A cable chain rolls out beside a robot's base and needs a bed to lie on. x is measured outwards from the base's side face, y from its free end, z from the table.

The side face has M4 threads at z = 7.5, y = 80, 330 and 580. The chain is 60 mm wide, runs along x = 40, and its lower run lies at z = 15. It rolls between y = 45 and its fixed end near y = 600, which has two M4 screws 30 mm apart across. Its exact place is set at assembly.

Behind it stands a wiring box, y = 640 to 770 and 78 mm wide, also centred on x = 40, with M4 screws at x = 25 and 55. It takes the pull of the cabinet's leads.

The load is a few kilograms. Dry dust. 200 a year; long parts don't fit our tumbler.

Two things must bolt on along a 775 mm length, one of them at a place found only at assembly. An extruded 6063 section, 80 × 15 mm, answers this with two T-slots 30 mm apart. Slot nuts take the M4 screws of both chain end and box anywhere along them. Three hollows lighten the rest.

Screwing it to the base through its full width would need screws over 80 mm long and would squeeze the hollows. Instead an 11 mm hole from the outer side lets the screw and key in, and the countersunk M4 clamps only the 4.25 mm wall that lies against the base. The point of the 11 mm drill runs 3.3 mm into that wall, and a countersink begun at the wall's inner face would keep a seat only 0.7 mm wide. So the countersink begins 0.6 mm deeper: the head bears on its whole cone, with 1.4 mm of wall left under it.

The profile is sawn, chamfered and drilled. Since the tumbler can't take it, the mouths of slots and hollows are deburred with a hand blade before anodising.

The model, in build123d:

```python
"""X tray. x runs toward the base, whose side face is at x = 40: it is 40 less the brief's x. y is the brief's. z = 0 is the tray's top, 15 above the table. The chamfers on the sawn ends aren't drawn."""

from typing import NamedTuple
from build123d import *

RIGHT = (1, 0, 0)
DOWEL_SLOT = (1, 0.02)  # a dowel's slot is so much longer and wider than its nominal size
PITCH = {2: 0.4, 3: 0.5, 4: 0.7, 5: 0.8, 6: 1.0}  # ISO metric coarse
CLEAR = {2: 2.4, 3: 3.4, 4: 4.5, 5: 5.5, 6: 6.6}
COUNTERBORE = {2: 4.2, 3: 6, 4: 7.5, 5: 9, 6: 10.5}
SUNK_HEAD = 2.24
TRAY, TRAY_PITCH, TRAY_VOID, TRAY_SLOT, TRAY_LIP = (80, 15), 30, (11.5, 9.5), 5.5, 2.5
TRAY_WALL, TRAY_ACCESS = (TRAY[0] - TRAY_VOID[0]) / 2 - TRAY_PITCH, 11
TRAY_SINK = 0.6  # the countersink begins so far inside the wall, where the access drill's point has narrowed to the screw's head
X_TRAY, X_TRAY_SCREWS = 775, (80, 330, 580)  # length


class Holes(NamedTuple):
    """A pattern of like holes that begin at spots. kind: drilled, reamed, slotted, tapped, counterbored or countersunk; the last three are sized by their thread."""
    kind: str
    size: float
    into: tuple
    depth: float
    spots: list
    through: bool = True
    sink: float = 0
    point: float = 0.36  # the drill's cone under a blind hole, in radii
    along: tuple = RIGHT  # a slot's long way

    @property
    def drill(self):
        return {"drilled": self.size, "reamed": self.size, "slotted": self.size}.get(self.kind) or (self.size - PITCH[self.size] if self.kind == "tapped" else CLEAR[self.size])

    @property
    def drill_depth(self):
        return self.depth + (0 if self.through else 2 * PITCH[self.size] if self.kind == "tapped" else 1 if self.kind == "reamed" else 0)

    def seats(self, lift=0):
        """Where the screws' heads bear."""
        way = Vector(self.into)
        return [Plane(Vector(spot) + way * (self.sink - lift), z_dir=-way).location for spot in self.spots]


def turned(*outline):
    """A solid of revolution about z, from (radius, z) corners."""
    with BuildPart() as part:
        with BuildSketch(Plane.XZ):
            Polygon(*outline, align=None)
        revolve(axis=Axis.Z)
    return part.part


def dowel_slots(h):
    """The mouths of a slotted pattern."""
    with BuildSketch(*[Plane(spot, x_dir=h.along, z_dir=h.into) for spot in h.spots]) as face:
        SlotOverall(h.size + DOWEL_SLOT[0], h.size + DOWEL_SLOT[1])
    return face.sketch


def bore(*patterns):
    """Cuts hole patterns into the part that is being built."""
    for h in patterns:
        if h.kind == "slotted":
            extrude(dowel_slots(h), h.depth, dir=h.into, mode=Mode.SUBTRACT)
            continue
        r, wide = h.drill / 2, h.size / 2
        if h.kind == "counterbored":
            mouth = [(COUNTERBORE[h.size] / 2, 0), (COUNTERBORE[h.size] / 2, -h.sink), (r, -h.sink)]
        elif h.kind == "countersunk":
            mouth = [(SUNK_HEAD * wide, 0), (r, r - SUNK_HEAD * wide)]
        elif h.kind == "tapped":
            mouth = [(wide, 0), (wide, -h.depth), (r, -h.depth)]
        else:
            mouth = [(r, 0)]
        wall = [] if h.kind == "tapped" and h.through else [(r, -h.drill_depth)]
        tool = turned((0, 0), *mouth, *wall, (0, -h.drill_depth - (0 if h.through else h.point * r)))
        with Locations(*h._replace(sink=0).seats()):
            add(tool, mode=Mode.SUBTRACT)


def across(y):
    """The section plane at y; its normal points to the front."""
    return Plane.XZ.offset(-y)


def outline(*corners):
    """A face from (x, y) or (x, y, radius) corners."""
    with BuildSketch() as face:
        area = sum(a[0] * b[1] - a[1] * b[0] for a, b in zip(corners, corners[1:] + corners[:1]))
        Polygon(*[c[:2] for c in (corners if area > 0 else corners[::-1])], align=None)
        for x, y, radius in (c for c in corners if len(c) == 3):
            fillet(face.vertices().sort_by_distance((x, y, 0))[0], radius)
    return face.sketch


def symmetric(*corners):
    """The same from its right half."""
    return outline(*corners, *[(-c[0], *c[1:]) for c in reversed(corners)])


def tray_section():
    with BuildSketch() as face:
        RectangleRounded(*TRAY, 1, align=(Align.CENTER, Align.MAX))
        with Locations((0, -TRAY[1] / 2)):
            with GridLocations(TRAY_PITCH, 0, 3, 1):
                RectangleRounded(*TRAY_VOID, 3.5, mode=Mode.SUBTRACT)
        a, floor = TRAY_VOID[0] / 2, -TRAY_LIP - TRAY_VOID[1]
        slot = symmetric((a, floor, 3.5), (a, -TRAY_LIP, 0.5), (TRAY_SLOT / 2, -TRAY_LIP), (TRAY_SLOT / 2, 1))
        with GridLocations(TRAY_PITCH, 0, 2, 1):
            add(slot, mode=Mode.SUBTRACT)
    return face.sketch


def tray_holes(places):
    """Each screw goes in through a wide hole and clamps only the solid wall that lies against the base"""
    return [Holes("drilled", TRAY_ACCESS, RIGHT, TRAY[0] - TRAY_WALL, [(-TRAY[0] / 2, y, -TRAY[1] / 2) for y in places], False, point=0.6),
            Holes("countersunk", 4, RIGHT, TRAY_WALL - TRAY_SINK, [(TRAY[0] / 2 - TRAY_WALL + TRAY_SINK, y, -TRAY[1] / 2) for y in places])]


X_TRAY_HOLES = tray_holes(X_TRAY_SCREWS)


def way(frame, direction):
    return [round(v, 5) for v in (frame * Pos(direction)).position - frame.position]


length = X_TRAY
holes = X_TRAY_HOLES

with BuildPart() as part:
    extrude(across(length) * tray_section(), length)
    bore(*holes)

result = part.part
```
